Hoses and cables get dragged past the back of a panel-mounted terminal, and this guard shields its sides. Positions are from the terminal's centre, depths from the panel's rear face. The case is 180.4 × 104.2 mm and ends at 23.2 mm; four studs at (±78.7, ±31.6) reach 34.3 mm and carry 16.2 mm thumb nuts. Steel brackets stand at each end with their outer faces at x ±94.7. Their feet, 11 mm wide, have rear faces at 1.2 mm, and M3 screws come through them from the front at (±102.7, ±31.6) to hold the guard. It goes on from behind. Plugs and a contrast adjuster inside the case's outline must stay reachable, and the rating label on the case's rear readable. Room is 250 × 140 × 40 mm, mass 300 g at most, and 5,000 are needed a year.

Folded sheet needs no mould at this volume, so the guard is laser-cut from 1 mm DC01, bent on a brake and powder-coated.

It is a tray of 218 × 122 × 31 mm. Four tabs, 11 mm wide, turn inward from the end walls and lie behind the bracket feet. They stop at x ±97.5, which leaves 2.8 mm to the brackets as the pan comes on from behind. A 4.2 mm hole in each takes an M3 clinch nut.

The floor has a 177 × 103 mm opening for plugs, adjuster, label and thumb nuts. It also saves 142 g: the pan weighs about 230 g and would exceed 300 g with a closed floor. The floor's outer face is at 34.7 mm, just past the studs.

All bends have a 1 mm inner radius. Corner reliefs keep the folds from tearing, and the end walls cover the long walls' edges with a 0.4 mm gap.

The part in FreeCAD (millimetres):

```python
"""Pan. z = 0 is the floor's outer face, 34.7 mm behind the panel's rear face, and z rises towards the panel."""

import FreeCAD as App
import Part
from FreeCAD import Vector
import math

STUD_X = 78.7
STUD_Y = 31.6
BRACKET_W = 11
FOOT_HOLE_X = 24
PAN_L, PAN_W, PAN_H, PAN_T, PAN_R = 218, 122, 31, 1, 1
PAN_GAP, PAN_RELIEF = 0.4, 0.5  # at the folded corners
PAN_OPENING = (177, 103, 14)  # in its floor, for the plugs, the trimmer, the label and the thumb nuts
TAB_L, TAB_CORNER = 11.5, 1.5  # a tab with a clinch nut lies behind each foot
TAB_H = PAN_H + PAN_RELIEF + PAN_R + PAN_T
CLINCH_HOLE = 4.2
KNOB_X = STUD_X + FOOT_HOLE_X


def pan_tab():
    wall, end = PAN_L / 2, PAN_L / 2 - TAB_L
    outer = PAN_R + PAN_T
    cx, cz = wall - outer, TAB_H - outer  # centre of the bend

    def point(x, z):
        return Vector(x, -BRACKET_W / 2, z)

    def arc(radius):
        d = radius * math.sqrt(0.5)
        return Part.Arc(point(cx + radius, cz), point(cx + d, cz + d), point(cx, cz + radius)).toShape()

    profile = Part.Wire([
        Part.makeLine(point(wall, PAN_H), point(wall, cz)),
        arc(outer),
        Part.makeLine(point(cx, TAB_H), point(end, TAB_H)),
        Part.makeLine(point(end, TAB_H), point(end, TAB_H - PAN_T)),
        Part.makeLine(point(end, TAB_H - PAN_T), point(cx, TAB_H - PAN_T)),
        arc(PAN_R),
        Part.makeLine(point(wall - PAN_T, cz), point(wall - PAN_T, PAN_H)),
        Part.makeLine(point(wall - PAN_T, PAN_H), point(wall, PAN_H)),
    ])
    tab = Part.Face(profile).extrude(Vector(0, BRACKET_W, 0))
    corners = [e for e in tab.Edges if e.CenterOfMass.x < end + 0.01 and abs(e.Length - PAN_T) < 0.01]
    tab = tab.makeFillet(TAB_CORNER, corners)
    return tab.cut(Part.makeCylinder(CLINCH_HOLE / 2, TAB_H, Vector(KNOB_X, 0, PAN_H)))


def pan_body(inset):
    length, width = PAN_L - 2 * inset, PAN_W - 2 * inset
    body = Part.makeBox(length, width, PAN_H - inset, Vector(-length / 2, -width / 2, inset))
    bottom = [e for e in body.Edges if e.BoundBox.ZMax < inset + 0.01]
    return body.makeFillet(PAN_R + PAN_T - inset, bottom)


bend = PAN_R + PAN_T

length, width, radius = PAN_OPENING
opening = Part.makeBox(length, width, bend, Vector(-length / 2, -width / 2, 0))
opening = opening.makeFillet(radius, [e for e in opening.Edges if abs(e.Length - bend) < 0.01])

cuts = [pan_body(PAN_T), opening]
relief = bend + PAN_RELIEF
gap_x = PAN_L / 2 - PAN_T - PAN_GAP / 2
for sx in (-1, 1):
    for sy in (-1, 1):
        # corner reliefs
        cuts.append(Part.makeBox(2 * relief, 2 * relief, bend,
                                 Vector(sx * PAN_L / 2 - relief, sy * PAN_W / 2 - relief, 0)))
        # the end walls cover the long walls' edges
        cuts.append(Part.makeBox(PAN_GAP, 2 * bend, PAN_H,
                                 Vector(sx * gap_x - PAN_GAP / 2, sy * PAN_W / 2 - bend, 0)))

pan = pan_body(0)
for tool in cuts:
    pan = pan.cut(tool)

tab = pan_tab()
tabs = [tab.translated(Vector(0, y, 0)).rotated(Vector(0, 0, 0), Vector(0, 0, 1), angle)
        for y in (-STUD_Y, STUD_Y) for angle in (0, 180)]

result = pan.multiFuse(tabs).removeSplitter()
Part.show(result)
```
